Two ultrasonic sensors have to look backwards from a robot's rear frame rail, and they need something to sit on. The rail is 20 x 20 aluminium profile with a 6 mm slot in its rear face, which takes M5 slot nuts anywhere along it. Each sensor is a board of 23 x 46 on two M3 screws, 16 apart across its short side at mid-length. Its plug, 9 x 4, sticks out 5.6 mm behind the mounting face, 13 from the board's middle along its length. Below the rail, 40 mm under its centre line, lies the hull's lid. The sensors weigh a few grams each, but the robot drops off kerbs at 20 g, in any weather. Twenty a year.

There is only 40 mm under the rail's centre line, so the boards lie on their sides, one left and one right. A flat plate is enough: 3 mm 5052, laser-cut, 160 x 46 with 4 mm corners. Its top is flush with the rail, and its lower edge hangs 36 below the centre line, 4 clear of the lid.

Two 5.5 holes, 80 apart, take the screws into the slot nuts. The sensors' middles are 104 apart and 23 below the line, so the boards clear the M5 heads.

Three millimetres gives the M3 threads six pitches, so the sensors need no nuts behind. A 14 mm hole under each board passes the plug and its lead. Both holes lie towards the middle and wholly below the rail, which would otherwise block them.

The part in build123d (millimetres):

```python
"""Rear plate."""

from build123d import *

CLEAR = {3: 3.4, 4: 4.5, 5: 5.5, 6: 6.6, 8: 8.4}
PROFILE = 20
PLATE_T = 3
REAR_PLATE, REAR_SCREWS, REAR_SONARS, REAR_SONAR_DROP = (160, 46), (-40, 40), (-52, 52), 23
SONAR_SCREWS = [(-8, 0), (8, 0)]
SONAR_PLUG = -13
DOWN = (Align.CENTER, Align.CENTER, Align.MAX)


def spot(x, y, turn):
    return Pos(x, y) * Rot(0, 0, turn)


def top(z):
    return Pos(0, 0, z)


def holes(face, points, d, depth):
    with Locations(*[face * Pos(*p) for p in points]):
        Cylinder(d / 2, depth, align=DOWN, mode=Mode.SUBTRACT)


def panel(w, h, r, at=(0, 0), z=0):
    with BuildSketch(Plane.XY.offset(z)) as s:
        with Locations(at):
            RectangleRounded(w, h, r)
    return s.sketch


REAR_SPOTS = [spot(x, -REAR_SONAR_DROP, 90 if x < 0 else -90) for x in REAR_SONARS]

with BuildPart() as p:
    extrude(panel(*REAR_PLATE, 4, (0, (PROFILE - REAR_PLATE[1]) / 2)), PLATE_T)
    holes(top(PLATE_T), [(x, 0) for x in REAR_SCREWS], CLEAR[5], PLATE_T)
    for place in REAR_SPOTS:
        holes(place * top(PLATE_T), SONAR_SCREWS, 3, PLATE_T)
        holes(place * top(PLATE_T), [(0, SONAR_PLUG)], 14, PLATE_T)

result = p.part
```
